Under a curved scanner pane on a robot's base we want a bright trim piece that also clamps the pane to the rail behind it, with no screw heads in view.

All radii are from the robot's upright axis and heights from the floor. The pane is 3 mm acrylic with its outer face at radius 448. Behind it is a 3 mm steel rail. Both have 4.5 holes at height 64, in the middle and 9 degrees to each side; M4 x 10 screws come through them from inside.

The cover around the pane starts at height 72 and leaves an opening 188 wide. A bumper's top lies at 55. The scanner's beam passes above 138.

Feet and trolleys brush past. Quantity: 240 a year.

The screws come from inside, so this piece has to be the nut. After 3 mm of rail and 3 mm of acrylic, an M4 x 10 has 4 mm left. A strip 5 thick takes that in tapped holes, and the tip stays below the outer face.

I use aluminium 5052, laser-cut, rolled to an inner radius of 448, tapped and tumbled. It stays bright indoors without paint.

The strip is 18 high, from 58 to 76: 3 above the bumper, and 4 past the cover's lower edge, so that it closes the foot of the opening. It spans 22 degrees, 173 mm straight across, which leaves about 7.5 mm to the cover on each side. Being continuous, it spreads the three screws' pull along the acrylic.

CAD program (OpenSCAD, mm):

```openscad
// Window strip.

$fn = 96;

COVER_R = 458;
RAIL_INSET = 13;
RAIL_R = COVER_R - RAIL_INSET;
RAIL_SCREW_Z = 64;
PANE_T = 3;
STRIP_ARC = 22;
STRIP_T = 5;
STRIP_Z0 = 58;
STRIP_Z1 = 76;
STRIP_SCREWS = [-9, 0, 9];

r = RAIL_R + PANE_T;
t = STRIP_T;
z0 = STRIP_Z0;
z1 = STRIP_Z1;
arc = STRIP_ARC;
screws = STRIP_SCREWS;
d = 4;
eps = 0.01;

module strip() {
    difference() {
        rotate([0, 0, -arc / 2])
            rotate_extrude(angle = arc, $fn = 720)
                translate([r, z0])
                    square([t, z1 - z0]);

        for (angle = screws)
            rotate([0, 0, angle])
                translate([r - t, 0, RAIL_SCREW_Z])
                    rotate([0, 90, 0])
                        cylinder(d = d, h = 2 * t + eps);
    }
}

strip();
```
